Design the rod end for an air cylinder that turns a robot's wrist. It pushes a link, and it also has to stop the motion exactly when the tool plate stands upright.

Take the link's pin as datum, with the cylinder above. The rod has an M16 x 1.5 thread whose end is 16.7 mm above the pin when upright; its position on the rod must be adjustable. The link is 16 mm thick, with a 12 mm pin and a 12 mm end radius, and swings from 13 degrees on one side to 2.5 degrees on the other. Two stop bolts with 13 mm hexagon heads stand 34 mm either side, their hardened faces 16 mm above the pin. Their holders leave 46 mm between them below that level; above it the housing is 98 mm wide.

Push is 3.0 kN, thousands of times a week. We build 120 wrists a year.

One piece has to be rod end, fork and stop, so it is a T-shaped block of C45, milled in three set-ups, tapped, reamed and blackened. Steel suits it, because its wings strike hardened bolts in every cycle.

The fork is 36 mm wide, 5 mm clear of each stop holder, with a slot of 16.4 mm for the link. The slot ends 16 mm above the pin, 4 mm beyond the link's round end. Beside the pin hole the cheeks keep 2 x 9.8 x 16 = 314 mm², so 3.0 kN makes 10 MPa.

The wings reach 44 mm to each side and are 18 mm deep. If the stops take the whole push, the head bends most across its thread, by up to 1.5 kN x 34 mm = 51 N m; with W = (28 - 16) x 18² / 6 = 648 mm³ that is 79 MPa, which C45 bears. A 7 mm radius in the corner stops short of the bolt's head, so the head lands on a flat.

The M16 thread runs through the 18 mm head. Turning the block on the rod sets the other end of the swing.

The model, in CadQuery:

```python
"""Clevis. The link's pin runs along X through y = -966, z = 332, and the cylinder lies above, toward +Z."""

import cadquery as cq

LEAD = 0.5  # lead-in chamfer
EYE_R = 14
RAM_THREAD = (16, 1.5, 28)
RAM_Y = -966
CLEVIS_TOP, CLEVIS_PIN_Z, CLEVIS_X, CLEVIS_WING, LINK_T, PIN_D = 366, 332, 18, 44, 16, 12
FORK_W, FORK_DEPTH, WING_Z = LINK_T + 0.4, 30, 348

throat = CLEVIS_PIN_Z - EYE_R + FORK_DEPTH
half = [
    (CLEVIS_X, CLEVIS_PIN_Z - EYE_R),
    (CLEVIS_X, WING_Z),
    (CLEVIS_WING, WING_Z),
    (CLEVIS_WING, CLEVIS_TOP),
]

# T-shaped body, rounded where the wings meet the fork
piece = (
    cq.Workplane("XZ", origin=(0, RAM_Y, 0))
    .polyline(half + [(-x, z) for x, z in half[::-1]])
    .close()
    .extrude(EYE_R, both=True)
    .edges(
        cq.selectors.BoxSelector(
            (-CLEVIS_X - 1, RAM_Y - 1, WING_Z - 1),
            (CLEVIS_X + 1, RAM_Y + 1, WING_Z + 1),
        )
    )
    .fillet(7)
)

# Fork slot
slot = (
    cq.Workplane("XY", origin=(0, RAM_Y, throat - FORK_DEPTH))
    .rect(FORK_W, 2 * EYE_R)
    .extrude(FORK_DEPTH)
)
piece = piece.cut(slot)

# Ram thread hole, from the top down to the throat
piece = (
    piece.copyWorkplane(cq.Workplane("XY", origin=(0, 0, CLEVIS_TOP)))
    .pushPoints([(0, RAM_Y)])
    .hole(RAM_THREAD[0], CLEVIS_TOP - throat)
)

# Pin hole, with a lead-in on the +X side
piece = (
    piece.copyWorkplane(cq.Workplane("YZ", origin=(CLEVIS_X, 0, 0)))
    .pushPoints([(RAM_Y, CLEVIS_PIN_Z)])
    .cskHole(PIN_D, PIN_D + 2 * LEAD, 90, 2 * CLEVIS_X)
)

result = piece
```
